A sloping cover plate closes the front of a saw's base. One M8 screw near each side holds it, and it must come off for service. This part sits behind the plate and receives one of those screws. Datum: the screw's axis, on the plate's back face.
- The base's steel side plate has its inner face 14 mm outboard of the screw.
- The cover is 1.9 mm thick and reaches 96 mm up the slope and 100 mm down it.
- A slot in the cover, for a lever, ends 36 mm inboard. Nothing may show in it.
- Someone may kick the cover's lower edge with 300 N, shared by two of these parts. The cover must not rock on its screws.
- Damp, with some coolant.
- One is needed at each side: 4,000 a year.

With a single screw at each side, the cover would tip about the line between them. The tab is therefore a strip 120 mm long, which backs the cover 60 mm above and below the screw. A kick of 150 N at the lower edge then pulls on the screw with 150 x (100 - 60) / 60 = 100 N. A tab as short as it is wide would raise that to about 920 N.

It is 28 mm wide, with the screw in the middle. One long edge thus meets the side plate for welding, and the other stays 22 mm short of the slot. S235 suits the weld.

The plate is 6.35 mm thick so that the M8 thread can be cut straight into it, with five turns. Sheet of 3 mm would give little more than two. A laser cuts the blank, and the hole is then tapped. The tab is symmetrical and fits either side.

CAD program (FreeCAD, mm):

```python
"""Front tab."""

import FreeCAD as App
import Part
from FreeCAD import Vector

SHEET_THICK = 3.04
PLATE = 6.35
STAND_W = 490
SIDE_Y = STAND_W / 2
INNER_Y = SIDE_Y - SHEET_THICK
FRONT_SCREW_Y = 228

half = INNER_Y - FRONT_SCREW_Y
tab = Part.makeBox(120, 2 * half, PLATE, Vector(-60, -half, -PLATE))
tab = tab.cut(Part.makeCylinder(4, PLATE, Vector(0, 0, -PLATE)))

result = tab
Part.show(result)
```
